Four supports hold the insulation of a furnace door, about 13 kg with its sheet-metal tray, off the steel channels inside the door. Each stands on a channel's flat face, and the tray's back is nominally 25 mm from that face; to set the insulation to its seal, the fitter must be able to move the tray 2 mm either way with rings 1 mm thick, 12 mm outside and 6 mm inside. From the chamber side an M6 x 16 screw passes a clamping plate and the tray, 1.5 mm each, and then the rings. The door is painted after its steel parts are joined, and 60 doors are built a year, so 240 supports.

Adjustment sets the length. At 23 mm the post leaves room for two rings in the nominal position, so the fitter can take both out or add two more.

The screw has 13 mm left after plate and tray. Without rings all 13 mm enter the post, and with four rings 9 mm do, which is still one and a half diameters. The thread is therefore 14 mm deep in an 18 mm hole. The last 5 mm stay solid for the weld to the channel.

A diameter of 14 mm leaves a flat of 13 mm inside the 0.5 mm chamfer, so the 12 mm rings bear fully. Strength is ample: if one post took all 130 N at 28 mm from the channel, its 13 mm foot would see 130 x 28 / 216 = 17 MPa.

S235 bright bar welds well and keeps its outside as bought; the lathe faces, chamfers, drills, taps and parts it. The tapped end is masked when the door is painted.

The part in build123d (millimetres):

```python
"""Door post. Its tapped end lies on z = 0, and it hangs down to its foot, which is welded to the channel, at z = -23."""

from build123d import *

FRONT = 65
T = 1.5
LIP = 25  # depth of the channels inside the door
EDGE = 0.5  # chamfer of turned pieces
PITCH = {3: 0.5, 4: 0.7, 5: 0.8, 6: 1, 8: 1.25}  # ISO 261 coarse
POST_D, POST_THREAD, POST_DRILL = 14, 14, 18
TRAY_SHIM, TRAY_SHIMS = (6, 12, 1), 2  # on each post; none to four set the lining to its seal
PLATE_Y = -12
DOWN = (0, 0, -1)
STANDING, HANGING = ((Align.CENTER, Align.CENTER, end) for end in (Align.MIN, Align.MAX))
CUT = Mode.SUBTRACT


def on(point, way, x=None):
    """A place at the point, with its z along the way."""
    return Location(Plane(point, x_dir=x, z_dir=way))


def boss(points, way, d, length, mode=Mode.ADD):
    with Locations(*[on(p, way) for p in points]):
        Cylinder(d / 2, length, align=STANDING, mode=mode)


def drill(points, way, d, depth):
    boss(points, way, d, depth, CUT)


def rims(part, d):
    """The circular edges of that diameter, from the lowest up."""
    return part.edges().filter_by(GeomType.CIRCLE).filter_by(lambda edge: abs(2 * edge.radius - d) < 0.01).sort_by(Axis.Z)


d = POST_D
length = PLATE_Y + FRONT - 2 * T - LIP - TRAY_SHIMS * TRAY_SHIM[2]
screw = 6
tapped = POST_THREAD
drilled = POST_DRILL

with BuildPart() as post:
    boss([(0, 0, 0)], DOWN, d, length)
    chamfer(rims(post, d), EDGE)
    drill([(0, 0, 0)], DOWN, screw, tapped)
    drill([(0, 0, 0)], DOWN, screw - PITCH[screw], drilled)

result = post.part
```
